Tread for the driven wheels of an indoor towing vehicle that runs eight hours a day on smooth, sealed floors.

- Wheel hub: steel, with a plain cylindrical rim 128 mm in diameter and 40 mm wide.
- The wheel turns at 100 rpm, and the vehicle must reach at least 40 m/min.
- A fixed guard beside the wheel has an arc of 78 mm radius about the axle; the wheel is also drawn off past it.
- Each wheel carries about 375 N and pulls up to 200 N.
- The wheels swivel under load, so the tread scrubs sideways and meets tape edges and 5 mm steps.
- It must not mark the floor.
- Hub and tread may be replaced together.
- Quantity: 600 a year.

Speed asks for little: 40 m/min at 100 rpm needs 127 mm, less than the bare rim. The guard's arc sets the upper limit, just under 156 mm. I choose 150 mm, which gives 47 m/min and keeps 3 mm clear of the guard.

On the 128 mm rim this leaves 11 mm of tread, enough to yield over tape and small steps. It fills the rim's full 40 mm, so the 375 N is spread widely and the bond has all the area there is.

Pulling 200 N under 375 N asks for a grip of 0.53. A pale, non-marking rubber is the choice for that; its grip on the real floor must be tested.

The rim is blasted to bare steel and coated with a bonding agent. The rubber is then moulded straight onto the hub in a two-part mould, and bonds as it cures. Bonded so, a plain rim needs no grooves or clamping rings. Both outer edges have a 3 mm radius, because a sharp edge would tear when the wheel scrubs round.

The model, in OpenSCAD:

```openscad
// Tyre. z runs along the axle; the origin is midway between the two driven wheels, so the tread lies from z = 100 to 140.

$fn = 192;

WHEEL_D = 150;
WHEEL_W = 40;
TRACK = 240;
RIM_D = 128;
TREAD_R = 3;  // rounding of the tread's outer edges

RIM_Y = [(TRACK - WHEEL_W) / 2, (TRACK + WHEEL_W) / 2];

// Half the section of the tyre, as (radius, z).
module tyre_section() {
    hull() {
        translate([RIM_D / 2, RIM_Y[0]])
            square([(WHEEL_D - RIM_D) / 2 - TREAD_R, WHEEL_W]);
        for (z = [RIM_Y[0] + TREAD_R, RIM_Y[1] - TREAD_R])
            translate([WHEEL_D / 2 - TREAD_R, z])
                circle(r = TREAD_R, $fn = 96);
    }
}

module tyre() {
    rotate_extrude()
        tyre_section();
}

tyre();
```
